- Two of these hang a robot's rocking rear axle under its base plate, one at each end of a pivot pin.
- Datum: the pin's axis, at the middle of the pivot.
- Pin: 15.96 mm, with a flat 1 mm deep on its underside in each lug. It must not turn there.
- Base plate: underside 38.1 mm above the axis, with 6.6 mm holes ±20 mm across and 39.25 along the pin.
- The axle's flanged bush ends 32.75 mm along the pin, and bears on the lug when the wheels push or pull.
- Loads: 340 N up on each lug, and 245 N more on one of them when the wheels push at the floor; up to 250 N along the pin on one. When the robot turns or goes sideways, the axle's two wheels push opposite ways, 125 N each and 552 mm apart: up to 1 kN across the pin on one lug.
- The floor is 76.7 mm below the axis.
- Both lugs must line up on the pin. 80 a year.

Two loads govern alike, and don't peak together. The thrust along the pin tries to fold the lug off the plate: 250 x 38.1 = 9.5 N m. Against half the lug's thickness that is 1.5 kN, or 750 N on each of two M6 screws. The push across the pin tries to tip the lug over its end: 1000 x 38.1 = 38 N m, or 760 N on the screw 50 mm from that end. Friction must hold this push too: at a grip of 0.15 it takes 3.3 kN from each screw, and an M6 tightened to 8 N m gives some 6.7 kN.

The lug is 12.7 mm aluminium bar. This leaves 3.35 mm beside each M6 thread; 9.5 mm bar would leave 1.8. It is sawn to 60 mm from bar 57.15 wide and needs no milling. The threads are 16 mm deep, for good hold in aluminium.

The 16 mm eye is reamed in a jig and countersunk on one side to lead the pin in. An M5 thread comes up from below, so that a set screw bears on the pin's flat. The inner face then stands 0.15 mm from the bush. Clearance holes in the plate let the pin line up both lugs before they are tightened.

CAD program (build123d, mm):

```python
"""Pivot lug. The origin is on the pin's axis in the middle of the lug's thickness, 39.25 along the pin from the brief's datum; y points up, z along the pin."""

import math
from build123d import *

WHEEL_R = 64
PITCH = {3: 0.5, 4: 0.7, 5: 0.8, 6: 1, 8: 1.25}
LEAD_IN = 0.5
BLOCK = 63.5
PACKER_T = 19.05
PIVOT_BLOCK = 38.1
LUG_W = 12.7
LUG_H = 57.15
LUG_L = 60
BLOCK_TOP = WHEEL_R + BLOCK / 2
PLATE_Z = BLOCK_TOP + PACKER_T
PIVOT_Z = BLOCK_TOP - PIVOT_BLOCK / 2
PIVOT_D = 16
PIN_SET_SCREW = (5, 8)
LUG_SCREW_X = 20
LUG_THREAD = 16
UP = (Align.CENTER, Align.CENTER, Align.MIN)
DOWN = (Align.CENTER, Align.CENTER, Align.MAX)
SIDES = (-1, 1)
X, Y, Z = Vector(1, 0, 0), Vector(0, 1, 0), Vector(0, 0, 1)


def at(point, way=Z, across=None):
    """The place at point whose z runs along way and whose x runs along across."""
    return Plane(point, across or (Y if abs(Vector(way).X) > 0.7 else X), way).location


def tapped(places, d, deep):
    """Blind threads, each with the end of its core hole."""
    with Locations(*places):
        Cylinder(d / 2, deep, align=DOWN, mode=Mode.SUBTRACT)
        Cylinder(core_d(d) / 2, deep + 3 * PITCH[d], align=DOWN, mode=Mode.SUBTRACT)


def core_d(d):
    return math.ceil(round((d - PITCH[d]) * 10, 3)) / 10


top = PLATE_Z - PIVOT_Z
with BuildPart() as lug:
    with Locations((0, top - LUG_H / 2)):
        Box(LUG_L, LUG_H, LUG_W)
    with Locations((0, 0, LUG_W / 2)):
        CounterSinkHole(PIVOT_D / 2, PIVOT_D / 2 + LEAD_IN, counter_sink_angle=90)
    tapped([at((side * LUG_SCREW_X, top, 0), Y) for side in SIDES], 6, LUG_THREAD)
    with Locations(at((0, 0, 0), -Y)):
        Cylinder(PIN_SET_SCREW[0] / 2, LUG_H, align=UP, mode=Mode.SUBTRACT)

result = lug.part
```
